Design the reservoir shell of a bottle jack. Zero is the floor of a ring groove in the jack's base, 92 to 102 mm in diameter, where the shell's rim stands on a gasket. A nut clamps the shell from above through a second gasket: its 74 mm flange lies at 151.8 mm and its neck is 65.5 mm. Both gaskets are 3 mm thick and work at 2.4 mm.

A cylinder of 70 mm diameter stands in the middle, up to 145 mm. The pump's housing begins 51 mm from the axis. The base's iron fills the space up to 4 mm.

A full stroke draws 0.34 litres of oil, and the suction hole at the bottom must stay covered. Filling is through a rubber plug for an 8 mm hole, at the back. A wire handle will be welded to the sides and lifts 113 N. No pressure; 2,000 a year.

The shell is a round, thin vessel with a narrower top, which suits spinning from a disc. At 2,000 a year that needs only a mandrel, where deep drawing would need a set of press tools. I use DC01, 2 mm thick: soft enough to spin, thick enough to weld a wire to.

It is 100 mm outside, which leaves 1 mm to the pump's housing, and 147 mm high, which is what remains between the two squeezed gaskets. The top slopes in from 100 to 78 mm over the last 18 mm, with radii of 20 and 6 mm so that the metal flows without tearing. The 66 mm hole in the flat top is bored after spinning and centres the shell on the nut's neck.

The filler hole is 118 mm above the rim. Oil up to its lower edge fills a ring of 3,390 mm2 for 112 mm, about 0.38 litres, so some 0.04 litres remain at full stroke.

The model, in FreeCAD:

```python
"""Shell. Zero is its rim, 2.4 mm above the floor of the base's groove."""

import FreeCAD as App
import Part
from FreeCAD import Vector

SHELL_D, SHELL_T, SHELL_H, SHELL_HOLE, DOME_D, DOME_H, DOME_R = 100, 2, 147, 66, 78, 18, (20, 6)
FILLER_D, FILLER_Z = 8, 118                     # filled to here with 0.4 l of grade 32 oil, of which a full stroke takes 0.34


def circles_at(shape, z):
    return [e for e in shape.Edges if isinstance(e.Curve, Part.Circle) and abs(e.Curve.Center.z - z) < 1e-4]


# the shell's outside, with its dome rounded at the shoulder and at the top
shoulder_z = SHELL_H - DOME_H
body = Part.makeCylinder(SHELL_D / 2, shoulder_z)
dome = Part.makeCone(SHELL_D / 2, DOME_D / 2, DOME_H, Vector(0, 0, shoulder_z))
shell = body.fuse(dome).Solids[0]
shell = shell.makeFillet(DOME_R[0], circles_at(shell, shoulder_z)).Solids[0]
shell = shell.makeFillet(DOME_R[1], circles_at(shell, SHELL_H)).Solids[0]

# hollow, open at the bottom
bottom = min(shell.Faces, key=lambda f: f.CenterOfMass.z)
shell = shell.makeThickness([bottom], -SHELL_T, 1e-4)

shell = shell.cut(Part.makeCylinder(SHELL_HOLE / 2, SHELL_H))

# filler hole, through the +Y wall only
filler = Part.makeCylinder(FILLER_D / 2, SHELL_D, Vector(0, 0, FILLER_Z), Vector(0, 1, 0))

result = shell.cut(filler)
Part.show(result)
```
